Design the bearing piece for the two widest pivots of a toggle clamp, 60,000 a year. It runs through four 2.5 mm plates with 7 mm holes: an inner pair 5.6 mm apart and an outer pair 13.2 mm apart, 18.2 mm over all. The outer pair pulls against the inner with 7.3 kN while the plates swing about it for 250,000 cycles, greased once, and a 4.4 mm rivet through its middle holds the stack together, with heads that must not pinch the plates.

Each side passes 3.65 kN from an inner to an outer plate whose middles are 3.8 mm apart, a moment of 13.9 N m. A tube of 6.9 mm outside and 4.5 mm inside then sees about 530 MPa in bending and 170 MPa in shear. Mild steel would yield, so it is 42CrMo4, hardened through, which also resists wear from the plates.

The outside leaves 0.1 mm of play in the 7 mm holes. The bore lets the 4.4 mm rivet in freely and keeps a wall of 1.2 mm.

Its length equals the 18.2 mm stack. The rivet's heads therefore close on the ends of the bush. They do not squeeze the plates, because the hub and washers between these leave 0.3 mm free at the tighter pivot: 5.5 mm in the gap of 5.6 mm, and 1.2 mm in each gap of 1.3 mm. The four plates together may be up to that much over their 10 mm.

The blank is cold-formed and pierced, which wastes less steel than drilling bar, and is ground outside after hardening. Chamfers of 0.3 mm at both ends, inside and out, lead it through the plates and the rivet through it.

The part in FreeCAD (millimetres):

```python
"""Long bush."""

import FreeCAD as App
import Part
from FreeCAD import Vector

T = 2.5
CHEEK_GAP = 5.6
WASHER_GAP = 1.3                              # between each inner plate and the outer one beside it; takes a washer
STRAP_GAP = CHEEK_GAP + 2 * (T + WASHER_GAP)
BUSH_D = 6.9
BUSH_BORE = 4.5
LEAD_IN = 0.3
LONG_GRIP = STRAP_GAP + 2 * T
outside = BUSH_D
bore = BUSH_BORE
length = LONG_GRIP
lead_in = LEAD_IN

base = Vector(0, 0, -length / 2)
sleeve = Part.makeCylinder(outside / 2, length, base)
sleeve = sleeve.cut(Part.makeCylinder(bore / 2, length, base))
if lead_in:
    rims = [e for e in sleeve.Edges if isinstance(e.Curve, Part.Circle)]
    sleeve = sleeve.makeChamfer(lead_in, rims)

result = sleeve
Part.show(result)
```
